- The squeezed handle of a ratchet cable cutter; a soft grip is moulded over its rear.
- Datum: handle pin axis. The hand is toward −x; +y is the handle's outer side.
- It turns 24° on a 5.95 mm pin, between two ears 13.1 mm apart.
- A 5 mm pin at (−6.3, −8.4) is held in it and pushes a link 6.8 mm wide with up to 5.2 kN.
- A rivet at (−16.9, 3.6) carries a spring guide 1.9 mm thick in the middle, with 57 N, and a lock lever outside one cheek, with 120 N. Its shank is 4 mm, and 3 mm in the other cheek.
- Stops on the ears, in this handle's frame: open, a face through (12.2, −6.7) and (6.8, −7.8); shut, a face through (−0.4, −9.2) and (−2.6, −12.8).
- The hand presses with 350 N at x = −150.
- Outdoor use. 20,000 a year.

A channel suits this load: two cheeks hold the pins, and a closed back joins them along the grip. I blank it from 2.28 mm C45 strip, press it, drill it in a jig, harden it to 40 HRC and grind the pin bores in line.

The drive pin presses on each cheek with 2,600/(5 × 2.28) = 228 MPa, again and again, and the cheeks strike steel stops. That is why it is hardened.

Along the grip the channel is 14 mm wide with a round back. At x = −86 it is about 16 mm deep, with a section modulus near 220 mm³, so 350 × 64/220 gives roughly 100 MPa. Toward the pin it necks in to 12.56 mm and passes between the ears with 0.27 mm on each side, while 8 mm stays free inside for link and guide.

Each cheek has a nose that meets the open stop and a hump that meets the shut one. The rivet's holes are 4.1 mm in one cheek and 3.1 mm in the other.

CAD program (CadQuery, mm):

```python
"""Moving handle."""

import math
import cadquery as cq


def polar(r, angle, about=(0, 0)):
    return about[0] + r * math.cos(math.radians(angle)), about[1] + r * math.sin(math.radians(angle))


def moved(place, at):
    return (place * cq.Location((*at, 0))).toTuple()[0][:2]


def turn(axis, angle):
    return cq.Location((0, 0, 0), axis, angle)


RUN = 0.05
PLAY = 0.1
EAR_TOP = 13.5
TANG_T, FORK_W, SHEET = 7, 8, 2.28
MID = TANG_T / 2  # middle plane of the handles
CHEEK = FORK_W / 2 + SHEET
STROKE = 24  # degrees, from the open stop to the closing stop
PIVOT = (-54, 0.5)
PIVOT_D = 6
STOP_Y, SHUT_X, SHUT_WAY = 9.6, -52.5, 110  # a shoulder stops the cheeks' noses as the handle opens, and its end their humps as it shuts
DRIVE_AT = polar(10.5, 139, PIVOT)
DRIVE_D = 5
MOVING_AT = cq.Location((*PIVOT, MID)) * turn((0, 0, 1), 12) * turn((1, 0, 0), 180)
HANDLE_W, HANDLE_R = 14, 6.5
MOVING_CHANNEL = ((-28.5, 11.2), (-55, 11), (-88, 9.6), (-112, 7.8), (-138, 5.3), (-160, 6.8), (-182, 11), (-194, 12)), -21.5, CHEEK, 5.9
SHUT = cq.Location((*PIVOT, 0)) * turn((0, 0, 1), -STROKE) * cq.Location((*PIVOT, 0)).inverse  # takes the moving handle from open to shut
HUMP = [(*moved(SHUT.inverse, polar(s, SHUT_WAY, (SHUT_X - RUN, STOP_Y))), 1.2) for s in (-1.2, 4.2)]
NOSE = [(*moved(MOVING_AT.inverse, (x, y)), r) for x, y, r in ((-43.5, STOP_Y - RUN, 1.2), (-49, STOP_Y - RUN, 8), *HUMP, (-64.2, 11.9, 3.5), (-67.2, 8.4, 2))]
MOVING_EDGE = (-6, 13), (-2, 7.6, 2), (6.8, 6.8, 6), *NOSE, (-36, -11, 100), (-86, -6.5, 150), (-146, -9.5, 100), (-182, 0, 4), (-182, 16)
LOCK_AT = (-69.8, -6.5)
LOCK_D = 4
LOCK_TAIL = 3
LOCK_EYE = LOCK_D + PLAY  # of lever, rear cheek and guide
TIGHT = 0.015
CHEEK_HOLES = [(d, moved(MOVING_AT.inverse, at)) for d, at in ((PIVOT_D, PIVOT), (DRIVE_D - TIGHT, DRIVE_AT), (LOCK_TAIL + PLAY, LOCK_AT))]


def rounded(corners):
    sketch = cq.Sketch().polygon([c[:2] for c in (*corners, corners[0])])
    for x, y, *radius in corners:
        if radius:
            sketch = sketch.vertices(cq.selectors.NearestToPointSelector((x, y, 0))).fillet(radius[0]).reset()
    return sketch


def section(belly, back, half, back_r):
    """The outline across a handle."""
    return rounded([(belly, -half), (back, -half, back_r), (back, half, back_r), (belly, half)])


def channel(form, inset=0):
    """The solid that a channel wraps, inset from its outside. It reaches well past the open side."""
    spine, neck_x, neck_half, neck_r = form
    x, y = spine[0]
    wide = section(-20, y - inset, HANDLE_W / 2 - inset, HANDLE_R - inset)
    narrow = section(-20, y - inset, neck_half - inset, neck_r - inset)
    end = (cq.Vector(*spine[-1]) - cq.Vector(*spine[-2])).normalized()
    path = cq.Workplane("XY").spline(spine, tangents=[cq.Vector(-1, 0, 0), end])
    start = cq.Workplane("YZ", origin=(x, 0, 0))
    grip = start.placeSketch(wide).sweep(path)
    taper = (
        cq.Workplane("YZ", origin=(x, 0, 0))
        .placeSketch(wide, narrow.moved(cq.Location((0, 0, neck_x - x))))
        .loft(ruled=True)
    )
    neck = cq.Workplane("YZ", origin=(neck_x, 0, 0)).placeSketch(narrow).extrude(HANDLE_W - neck_x)
    return grip.union(taper).union(neck)


outline = cq.Workplane("XY", origin=(0, 0, -HANDLE_W)).placeSketch(rounded(MOVING_EDGE)).extrude(2 * HANDLE_W)
handle = channel(MOVING_CHANNEL).cut(channel(MOVING_CHANNEL, SHEET)).intersect(outline)

for d, at in CHEEK_HOLES:
    handle = handle.cut(cq.Workplane("XY", origin=(*at, -EAR_TOP)).circle(d / 2).extrude(2 * EAR_TOP))

lock_eye = cq.Workplane("XY", origin=(*moved(MOVING_AT.inverse, LOCK_AT), 0)).circle(LOCK_EYE / 2).extrude(EAR_TOP)
handle = handle.cut(lock_eye)

result = handle
```
